- One of two side rails that carry a patient's thigh in a sling between them.
- Datum: knee axis; distances run along the rail.
- At the knee a cast hinge half is to be welded on. Its 18 mm round shoulder lies at 26 mm, and a 14 mm spigot reaches 10 mm further.
- At 183 mm a link pivots on a screw in a threaded boss: 11 mm across, hollowed to sit on an 18 mm round, tapped M6 right through after welding.
- The sling wraps the rail from 52 to 149 mm and is cut for 18 mm round.
- A push-in plug, 8 mm deep, closes the free end.
- Loads: 65 N down and as much inward from the sling; 35 N·m at the knee if the drive runs onto the hinge's end stop.
- Skin contact, disinfectant.
- Two per machine, 3,000 a year.

The end stop governs. The moment falls from 35 N·m at the knee to nothing at the link, so 30 N·m are left at the hinge's shoulder. An 18 × 2 tube, opened there for the spigot, has 338 mm³, which gives 89 MPa. Plain S235 is enough, and it welds and chromes well.

The rail is sawn from stock tube, from 26 to 198 mm, 172 mm long. Its knee end is opened to 14.4 mm, 12 mm deep, so the spigot enters freely and centres the casting for welding.

A 6.5 mm hole lies under the boss at 183 mm. It lets the M6 tap run through, while the boss's weld stays on the outside. The 15 mm beyond the pivot give the boss a full seat and keep the plug, which reaches back to 190 mm, clear of that hole.

The model, in CadQuery:

```python
"""Thigh rail. x runs along it from the knee axis; z points sideways, out of the machine through the boss."""

import cadquery as cq

THIGH = 183                             # knee axis to the link's pivot
TUBE_D, TUBE_WALL = 18, 2
SLIDE_BORE = 14.4
THIGH_END = 198
SHOULDER = 26
SPIGOT_SEAT = 12                        # the knee end is opened to SLIDE_BORE for the casting's spigot, so deep
BOSS_HOLE = 6.5
BORE_R = TUBE_D / 2 - TUBE_WALL

tube = (
    cq.Workplane("YZ", origin=(SHOULDER, 0, 0))
    .circle(TUBE_D / 2)
    .circle(BORE_R)
    .extrude(THIGH_END - SHOULDER)
)
seat = cq.Workplane("YZ", origin=(SHOULDER, 0, 0)).circle(SLIDE_BORE / 2).extrude(SPIGOT_SEAT)
boss_hole = cq.Workplane("XY", origin=(THIGH, 0, 0)).circle(BOSS_HOLE / 2).extrude(TUBE_D)

result = tube.cut(seat).cut(boss_hole)
```
